Each pole of a spraying drone's 68 V battery is shared among four motor leads by one bar; a drone has two, so 400 a year are needed. Positions count from the bar's middle, along it.

- Battery connector: two M6 screws at ±8.
- Motor leads: two M6 lugs, back to back, at each of ±43. They are bolted from the front, and nobody can reach behind.
- Supports: M4 screws at ±31.5; one of them also feeds a circuit board.
- Current: 180 A toward each end continuously, 440 A for seconds.
- The other pole's bar runs parallel, 22 mm away between centre lines, and at least 5 mm of air must stay between them.
- Damp air; joints must stay bright.

Current decides the section. Copper 16 × 4 mm gives 64 mm². The narrowest place between connector and lugs is at the M4 hole, where 11.5 × 4 = 46 mm² carries 180 A at 3.9 A/mm². The short peaks reach 9.6 A/mm². The width leaves 6 mm of air to the other pole.

The bar is a flat laser-cut blank, 104 mm long with 3 mm corners, so it needs no bending. Tin plating keeps the contact faces from tarnishing.

The lug holes are 8.7 mm, to take pressed-in M6 clinch nuts, since a loose nut could not be held from behind. M6 clinch nuts usually ask for about 8.6 mm from their centres to any edge. The bar's length gives them 9 mm at the ends, where a 100 mm bar would give only 7 mm. Its sides lie only 8 mm away, and a bar wide enough, 17.2 mm, would leave just 4.8 mm of air to the other pole. The bar therefore lies in a close-fitting steel nest while the nuts are pressed in, or its sides would bulge and the nuts might spin when the lugs are bolted. The other holes are plain clearance, 6.6 and 4.5 mm. The pattern is symmetrical, so the same piece serves plus and minus and can be fitted either end first.

The part in CadQuery (millimetres):

```python
"""Bus bar."""

import cadquery as cq

BAR_L = 104  # leaves 9 mm from the clinch nuts' centres to the ends
BAR_H = 16
BAR_T = 4
BAR_LUG = 43
BAR_FOOT = 31.5
BAR_SCREW = 8
CLINCH_HOLE = 8.7  # a steel nest holds the bar's sides while the nuts are pressed in
CLEAR = {3: 3.4, 4: 4.5, 5: 5.5, 6: 6.6, 8: 9}

bar = (
    cq.Workplane("XY")
    .box(BAR_L, BAR_H, BAR_T, centered=(True, True, False))
    .edges("|Z")
    .fillet(3)
)
for x, d in ((BAR_SCREW, CLEAR[6]), (BAR_FOOT, CLEAR[4]), (BAR_LUG, CLINCH_HOLE)):
    bar = bar.cut(
        cq.Workplane("XY").pushPoints([(-x, 0), (x, 0)]).circle(d / 2).extrude(BAR_T)
    )

result = bar
```
